The elbow of a sparring machine's arm turns on a pin, two to a machine and 20 a year. Seen from the elbow's middle plane, a 16 mm thick tongue with a 12 mm bore sits in the centre and has an M5 thread leading into that bore at mid-thickness; the forearm's fork turns round the pin on two bronze bushes of 12 mm bore, which reach from 23 to 31 mm on either side and end in flanges, and a rope pulley turns beside the tongue. A parried glove puts 52 N m across the joint and 150 N along the pin, which must neither turn in the tongue nor creep out.

The bushes lie about 54 mm apart, so 52 N m loads each with 960 N, some 19 mm outside the tongue. That bends the pin with 18.2 N m: 18,200/170 = 107 MPa at 12 mm, reversed whenever the glove is knocked the other way. I turn it from quenched and tempered 42CrMo4, which leaves a good margin, and black it.

The journal is 11.97 mm, to run freely in the bushes. In the middle is a neck, 10.5 mm across and 5.4 mm wide, for the point of an M5 set screw. It holds the pin both ways, and any burr stays below the running surface. The neck costs little strength, because a sideways blow bends the two halves in opposite senses and the moment passes through zero there.

A 20 mm head on one side and a clip in a 9 mm groove on the other keep the fork on, with 0.1 mm of play at each flange.

The part in CadQuery (millimetres):

```python
"""Elbow pin."""

import cadquery as cq

END_PLAY = 0.2
PIN_PLAY = 0.03
FORK = 22
CHEEK_T = 6
ELBOW_PIN_D = 12
NECKING_D = 10.5
NECKING_L = 5.4
ELBOW_CLIP = (9, 18.5, 1.1)
SINTERED_BUSH_FLANGED_T = 3  # flange thickness
BUSH_FLANGE = SINTERED_BUSH_FLANGED_T


def turned(*outline):
    """A round piece from its half section, as radius and height."""
    return cq.Workplane("XZ").polyline(outline).close().revolve(360, (0, 0, 0), (0, 1, 0))


ELBOW_SPAN = FORK + CHEEK_T + BUSH_FLANGE + END_PLAY / 2  # from the middle of the tongue to the pin's head, and to its clip

journal, groove, head = (ELBOW_PIN_D - PIN_PLAY) / 2, ELBOW_SPAN + ELBOW_CLIP[2] + 0.1, ELBOW_PIN_D / 2 + 4
end = groove + 2.5

result = turned(
    (0, -ELBOW_SPAN - 3),
    (head, -ELBOW_SPAN - 3),
    (head, -ELBOW_SPAN),
    (journal, -ELBOW_SPAN),
    (journal, -NECKING_L / 2),
    (NECKING_D / 2, -NECKING_L / 2),
    (NECKING_D / 2, NECKING_L / 2),
    (journal, NECKING_L / 2),
    (journal, ELBOW_SPAN),
    (ELBOW_CLIP[0] / 2, ELBOW_SPAN),
    (ELBOW_CLIP[0] / 2, groove),
    (journal, groove),
    (journal, end - 1),
    (journal - 1, end),
    (0, end),
)
```
